This part fixes a small fan motor in a round pocket in a heat sink and guides its lead; 20,000 a year.

Datum, in mm: the pocket floor and the motor's axis. The pocket is 42 across. Its floor is 1.7 thick, with three M1.6 threads at radius 16, at 0° ±52° and at 180°. The screws are 2.5 long under the head and must not come through the floor. The motor has a 4.0 bearing tube standing on the floor, and a 19.0 round driver board that sits at height 1.6.

Blades sweep out to radius 18, at height 2.6 and above. Four 0.9 wires leave along 0° and cross the sink's sharp sawn edge at 19.5 from the axis. They must stand a light pull. The motor turns at 6,000 rpm and takes 0.8 W. Plastics near it must be flame-retardant.

The base needs thin legs, a motor seat and a wire clip in one piece, so I mould it in flame-retardant PBT with 30% glass.

A 19.0 disc, 0.9 thick, has three legs 4.4 wide. Through them the screws reach 1.6 into the 1.7 floor: one diameter of thread, with nothing projecting. A 6.4 boss rises to 1.6 and carries the driver board.

The bore is 4.2, leaving 0.1 all round the bearing tube for glue. Three ribs, each crushed by 0.04, centre the tube while the glue sets.

A guide 6.2 wide reaches 20 from the axis and carries the wires 0.5 past the sawn edge. They press through a 0.8 slit and lie under two hooks, which take the pull. The hooks end at height 2.0, so the blades pass 0.6 above them. A 5.0 window beneath lets the mould form their undersides from below, without a slide.

The model, in OpenSCAD:

```openscad
// Fan base.

$fn = 96;

FAN_SCREW_R = 16.0;
FAN_SCREW_ANGLES = [52, 180, -52];
FAN_SCREW_HOLE = 1.9;
BASE_D = 19.0;
BASE_T = 0.9;
BASE_LEG_W = 4.4;
BOSS_D = 6.4;
BOSS_H = 1.6;
GUIDE_L = 20.0;  // carries the lead over the sink's sawn edge
GUIDE_W = 6.2;
RAIL_T = 0.9;
RAIL_L = 7.0;
RAIL_H = 2.0;
HOOK_X = 15.5;
HOOK_W = 1.6;
HOOK_T = 0.8;
HOOK_SLIT = 0.8;
WINDOW_L = 5.0;
TUBE_D = 4.0;
GLUE_GAP = 0.2;
RIB_D = 1.0;  // crush ribs centre the bearing tube in its glued seat
RIB_CRUSH = 0.04;
eps = 0.01;

module leg(angle) {
    rotate(angle)
        hull() {
            circle(d = BASE_LEG_W);
            translate([FAN_SCREW_R, 0]) circle(d = BASE_LEG_W);
        }
}

module window() {
    translate([HOOK_X, 0]) square([WINDOW_L, GUIDE_W - 2 * RAIL_T], center = true);
}

module plate() {
    linear_extrude(BASE_T)
        difference() {
            union() {
                circle(d = BASE_D);
                for (angle = FAN_SCREW_ANGLES) leg(angle);
                translate([0, -GUIDE_W / 2]) square([GUIDE_L, GUIDE_W]);
            }
            window();
            for (angle = FAN_SCREW_ANGLES)
                rotate(angle) translate([FAN_SCREW_R, 0]) circle(d = FAN_SCREW_HOLE);
        }
}

module rails() {
    rail_y = (GUIDE_W - RAIL_T) / 2;
    linear_extrude(RAIL_H)
        for (y = [-rail_y, rail_y])
            translate([HOOK_X, y]) square([RAIL_L, RAIL_T], center = true);
}

module hooks() {
    translate([HOOK_X, 0, RAIL_H - HOOK_T])
        linear_extrude(HOOK_T)
            difference() {
                square([HOOK_W, GUIDE_W], center = true);
                square([HOOK_W + 2 * eps, HOOK_SLIT], center = true);
            }
}

module ribs() {
    for (angle = [0, 120, 240])
        rotate(angle)
            translate([(TUBE_D + RIB_D) / 2 - RIB_CRUSH, 0, 0])
                cylinder(d = RIB_D, h = BOSS_H);
}

difference() {
    union() {
        plate();
        cylinder(d = BOSS_D, h = BOSS_H);

        // strain relief: the lead dips into a window, under two hooks
        rails();
        hooks();
    }
    translate([0, 0, -eps]) cylinder(d = TUBE_D + GLUE_GAP, h = BOSS_H + 2 * eps);
}
ribs();
```
